This part holds a steering fork up in its bearings when the robot is lifted, and clamps the bearings' inner rings on the fork's hollow spindle. It turns with the fork.

Zero is the top face of the upper inner ring, which is 40 mm inside and 44 mm outside. The outer ring stands still and begins at 49 mm diameter. The spindle ends 0.3 mm below zero. It has a 26 mm bore and four M3 threads, 9 mm deep, on a 33 mm circle.

A fixed ceiling lies 4 mm above zero, and comes lower beyond 45 mm diameter. During assembly a coupling of 17 mm diameter is lowered through the middle. The hanging fork weighs about 1.1 kg. The place is dry and covered. Quantity: 40 a year.

Eleven newtons of hanging weight is little, so clamping and room decide the shape. I turn a ring from 6061-T6 bar and part it off.

Its rim is 44 mm across, the same as the inner ring. It covers that ring's whole face and stays clear of the fixed outer ring. Because the spindle ends 0.3 mm lower, the screws press on the bearing and not on the spindle.

The ring is 3 mm thick, which leaves 1 mm under the ceiling. M3 button heads, 1.65 mm high, would touch it, so the four holes are countersunk.

A 25.9 mm pilot, 2 mm deep, centres the ring in the spindle's bore. The 20 mm hole lets the coupling pass with 1.5 mm all round.

The model, in build123d:

```python
"""Retainer. Bears on the upper inner ring; its pilot enters the spindle."""

import math
from build123d import *

CLEAR = {3: 3.4, 4: 4.5, 5: 5.5}  # clearance holes
BAR_CHAMFER = 0.4  # on the pilot's end
B6808 = (40, 52, 7, 44, 49)
HUB_SCREW_R = 16.5
RETAINER_T, RETAINER_BORE, RETAINER_PILOT = 3, 20, (25.9, 2)


def polar(radius, angle):
    return radius * math.cos(math.radians(angle)), radius * math.sin(math.radians(angle))


HUB_SCREWS = [polar(HUB_SCREW_R, 45 + 90 * k) for k in range(4)]


def turned(*outline):
    """A solid of revolution about Z from its half section, as (radius, height) corners."""
    with BuildPart() as body:
        with BuildSketch(Plane.XZ):
            with BuildLine():
                Polyline(*outline, close=True)
            make_face()
        revolve(axis=Axis.Z)
    return body.part


def countersink(d):
    """Room for an ISO 10642 head whose face lies on z = 0."""
    return turned((0, 0), (1.12 * d, 0), (d / 2, -0.62 * d), (0, -0.62 * d))


edge, bore, rim, pilot, depth = BAR_CHAMFER, RETAINER_BORE / 2, B6808[3] / 2, RETAINER_PILOT[0] / 2, RETAINER_PILOT[1]
blank = turned((bore, -depth), (pilot - edge, -depth), (pilot, edge - depth), (pilot, 0), (rim, 0), (rim, RETAINER_T), (bore, RETAINER_T))
sink = countersink(3)
with BuildPart() as ring:
    add(blank)
    with Locations(*[(x, y, RETAINER_T) for x, y in HUB_SCREWS]):
        Hole(CLEAR[3] / 2)
        add(sink, mode=Mode.SUBTRACT)

result = ring.part
```
